Design the piece that lets a clock's escape wheel through one tooth at a time and passes its push to the pendulum. Datum: the axis of the arbor that it is pressed on.

- The arbor's seat is 3.015 mm across and 3 mm long, against a shoulder.
- The escape wheel's centre is 23.84 mm below. It has 30 teeth with tips at 15 mm radius, 0.2 mm wide, and turns clockwise. It is 2 mm thick, in the middle of the seat's length.
- The arbor swings about 3° each side, and is stopped at 4°.
- A waiting tooth must rest without being pushed back, so that changes in drive disturb the rate little.
- The tooth pushes with only about 0.008 N, but does so 144 times a minute for years. Wear and friction matter more than strength.

Yearly need: 50 pieces.

No recoil means that a waiting tooth must lie on an arc about the arbor. Both nibs are therefore bounded by arcs of 18.0 and 19.0 mm radius. They embrace 8.5 tooth spaces, so as one tooth drops off, another lands on the other nib.

The nibs are 1 mm thick. Half a tooth space is 1.57 mm, and with the 0.2 mm tooth tip less than 0.4 mm is left for drop; a thicker nib would soon touch the teeth. Each slanted end gives 2.6° of impulse, after 1° of lock. A tooth is let off at 1.8° from the middle, well within the 3° swing.

Tool steel O1 is milled, hardened, and polished where the teeth slide. At 3 mm thick, the piece overlaps the wheel by 0.5 mm at each side. The inner corners have 0.8 mm radii for the cutter. The 3.00 mm bore is a light press, as both pieces are hard.

The part in CadQuery (millimetres):

```python
"""Pallets. Both locking faces are arcs about the arbor; the entry pallet is on the left."""

from math import cos, radians, sin, tan
import cadquery as cq

CUTTER = 0.8  # least inside radius on small milled pieces


def polar(r, angle, centre=(0, 0)):
    return centre[0] + r * cos(radians(angle)), centre[1] + r * sin(radians(angle))


ESCAPE_TEETH = 30
ESCAPE_R = 15
ESCAPE_PITCH = 360 / ESCAPE_TEETH
SPAN, IMPULSE, LOCK, NIB, PALLET_T = 8.5 * ESCAPE_PITCH, 2.6, 1, 1, 3
PALLET_R = ESCAPE_R * tan(radians(SPAN / 2))
ARBOR = 3

inner, outer, touch = PALLET_R - NIB / 2, PALLET_R + NIB / 2, 90 - SPAN / 2
locking, letting_off = touch + (IMPULSE - LOCK) / 2, touch - (IMPULSE + LOCK) / 2
heel, knee = touch + 11, touch + 18

body = (
    cq.Workplane("XY")
    .moveTo(0, 5)
    # exit pallet
    .lineTo(*polar(outer, knee - 90))
    .threePointArc(polar(outer, (knee + letting_off) / 2 - 90), polar(outer, letting_off - 90))
    .lineTo(*polar(inner, locking - 90))
    .threePointArc(polar(inner, (locking + heel) / 2 - 90), polar(inner, heel - 90))
    .lineTo(0, -4)
    # entry pallet
    .lineTo(*polar(inner, -heel - 90))
    .threePointArc(polar(inner, -(heel + letting_off) / 2 - 90), polar(inner, -letting_off - 90))
    .lineTo(*polar(outer, -locking - 90))
    .threePointArc(polar(outer, -(locking + knee) / 2 - 90), polar(outer, -knee - 90))
    .close()
    .extrude(PALLET_T)
)

for corner, radius in (((0, -4), 6), ((0, 5), 3), *((polar(inner, side * heel - 90), CUTTER) for side in (-1, 1))):
    body = body.edges("|Z").edges(cq.selectors.NearestToPointSelector((*corner, PALLET_T / 2))).fillet(radius)

result = body.faces(">Z").workplane(origin=(0, 0, PALLET_T)).hole(ARBOR)
```
